Behind three outlets at 43 mm pitch, line and neutral each run in a bronze bar, 149 mm long, 6.9 mm wide and about 17 mm high over its jaws, centred 6.7 mm either side of the middle. Some 50,000 insulating housings a year must hold these bars against a plug's 54 N push, keep them apart and meet V-0. Depths are from the outlets' face: a snap-on lid with hooks 5 mm wide ends at 29.1 mm; screw posts for 2.9 mm screws end at 32 mm, 17.5 mm above and below each outlet's centre; earth clips 0.6 mm thick cross behind at 47.7 mm under a common earth bar, and their legs pass 12.7 mm either side of the middle. Wires 2.9 mm thick enter at both ends, in line with the bars and centred at 41.1 mm, where tongues on the lid press them into a gap of 2.5 mm.

The housing is a trough moulded in PC V0, open toward the lid. It is 25 mm wide, which leaves the earth legs about 0.15 mm, and 152.4 mm long, with 1.3 mm walls and a 1.4 mm floor that takes the push on the bars.

A wall 1.4 mm thick parts line from neutral. Six towers stand in it and sleeve the screws in plastic, so that these earthed screws never face a live bar. Low cross ribs leave 7.3 mm for each 6.9 mm bar and so place the jaws behind the pin holes.

Notches 3.2 mm wide in the end walls take the wires, and a lug at each end, 9 mm deep, takes the lid's hook. On the back, pads 0.6 mm high surround the screw holes. They match the clips' thickness, so the earth bar lies flat when the screws pull it down.

The part in FreeCAD (millimetres):

```python
"""Contact carrier. Its rim lies on z = 0."""

import FreeCAD as App
import Part
from FreeCAD import Vector
from math import cos, radians, tan

DRAFT = 0.6  # degrees, on hidden and guiding faces
RIB = 1.3  # inner walls and ribs
CLEAR = 3.3
BOSS = 5.8
PITCH = 43
TURN = 45
ROW = [-PITCH, 0, PITCH]
WELL_DEEP = 17.5
WELL_WALL = 1.5
PINS = 19
POLE_X = PINS / 2 * cos(radians(TURN))
FLOOR_Z = WELL_DEEP + WELL_WALL
POST_Y, POST_Z = 17.5, 32  # the outlets' screw posts
SHUTTER_T = 7.3
SHUTTER_Z = FLOOR_Z + 0.4 + SHUTTER_T
ROCK = 1.2
PLATE_T = 1.2  # the lid
PLATE_Z = SHUTTER_Z + ROCK
RIM_Z = PLATE_Z + PLATE_T
CARRIER_W, CARRIER_L, BED_Z, BACK_Z = 25, 152.4, 46.3, 47.7
LUG_W, LUG_OUT, LUG_H = 5, 1.8, 9  # on the carrier's ends, for the lid's hooks
CORE_D, CORE_GRIP = 2.9, 2.5  # a wire, and the gap in which carrier and lid grip it
NOTCHES = (2 * POLE_X, CARRIER_L - RIB)
BAR_T = 0.5
JAW = [(3.2, BAR_T / 2), (1.4, 14.5), (2.7, 16.75)]  # heel, throat and lip: 7 N on a pin of 3.8 mm, 13 N on one of 4.8
EYE_Z = 5.2
CLIP_T = 0.6
TOWERS = [(0, y + side * POST_Y) for y in ROW for side in (-1, 1)]

X_AXIS, Z_AXIS = Vector(1, 0, 0), Vector(0, 0, 1)


def drafted_box(width, length, height, draft_x=DRAFT, draft_y=DRAFT):
    """A box centred on the origin that narrows away from z = 0, downward if height < 0."""
    x, y, h = width / 2, length / 2, abs(height)
    x2 = x - h * tan(radians(draft_x))
    y2 = y - h * tan(radians(draft_y))
    wedge = Part.makeWedge(-x, 0, -y, -y2, -x2, x, h, y, y2, x2)
    return wedge.rotated(Vector(0, 0, 0), X_AXIS, 90 if height > 0 else -90)


def drafted_pin(radius, height, x, y, top):
    """A round pin that narrows downward from its top."""
    tip = radius - height * tan(radians(DRAFT))
    return Part.makeCone(tip, radius, height, Vector(x, y, top - height))


def rounded(width, length, radius, height):
    """A drafted box with rounded corners."""
    x, y = width / 2 - radius, length / 2 - radius
    tip = radius - height * tan(radians(DRAFT))
    parts = [drafted_box(2 * x, length, height, draft_x=0)]
    for i, (sx, sy) in enumerate([(1, 1), (-1, 1), (-1, -1), (1, -1)]):
        centre = Vector(sx * x, sy * y, 0)
        corner = Part.makeCone(radius, tip, height, centre, Z_AXIS, 90)
        parts.append(corner.rotated(centre, Z_AXIS, 90 * i))
    return drafted_box(width, 2 * y, height, draft_y=0).multiFuse(parts).removeSplitter()


bed, back = BED_Z - RIM_Z, BACK_Z - RIM_Z

carrier = rounded(CARRIER_W, CARRIER_L, 1.8, back)
cavity = rounded(CARRIER_W - 2 * RIB, CARRIER_L - 2 * RIB, 0.5, bed)
carrier = carrier.cut(cavity)

# the wall between line and neutral, with the screws' towers
wall = drafted_box(RIB + 0.1, CARRIER_L - RIB, POST_Z - BED_Z).translated(Vector(0, 0, bed))
# each tower is turned so that its seam lies inside the wall
towers = [
    drafted_pin(BOSS / 2 + 0.15, BED_Z - POST_Z, x, y, bed).rotated(Vector(x, y, 0), Z_AXIS, 90)
    for x, y in TOWERS
]
carrier = carrier.fuse(wall.multiFuse(towers))

# seats of the bars
gap_w = 2 * JAW[0][0] + BAR_T + 0.4
gaps = [
    Part.makeBox(gap_w, CARRIER_L, 2.5, Vector(x - gap_w / 2, -CARRIER_L / 2, bed - 2.5))
    for x in (POLE_X, -POLE_X)
]
seat_w = CARRIER_W - RIB
seats = [
    Part.makeBox(seat_w, RIB, 2.5, Vector(-seat_w / 2, y - RIB / 2, bed - 2.5)).cut(gaps)
    for y in ROW
]
carrier = carrier.multiFuse([solid for seat in seats for solid in seat.Solids])

# notches for the wires
notch = drafted_box(CORE_D + 0.3, 3 * RIB, bed - EYE_Z + CORE_GRIP / 2)
notches = [
    notch.translated(Vector(sx * NOTCHES[0] / 2, sy * NOTCHES[1] / 2, 0))
    for sx in (-1, 1)
    for sy in (-1, 1)
]
carrier = carrier.cut(notches)

# lugs for the lid's hooks
lug_y = (CARRIER_L + LUG_OUT - 0.5) / 2
lug = drafted_box(LUG_W, LUG_OUT + 0.5, LUG_H)
carrier = carrier.multiFuse([lug.translated(Vector(0, y, 0)) for y in (-lug_y, lug_y)])

clips = [Part.makeCylinder(BOSS / 2 + 0.3, CLIP_T, Vector(x, y, back)) for x, y in TOWERS]
# moulded holes that narrow downward
cores = [
    drafted_pin((CLEAR + 0.2) / 2, BACK_Z + CLIP_T - POST_Z, x, y, back + CLIP_T)
    for x, y in TOWERS
]
carrier = carrier.multiFuse(clips).removeSplitter().cut(cores)

result = carrier.removeSplitter()
Part.show(result)
```
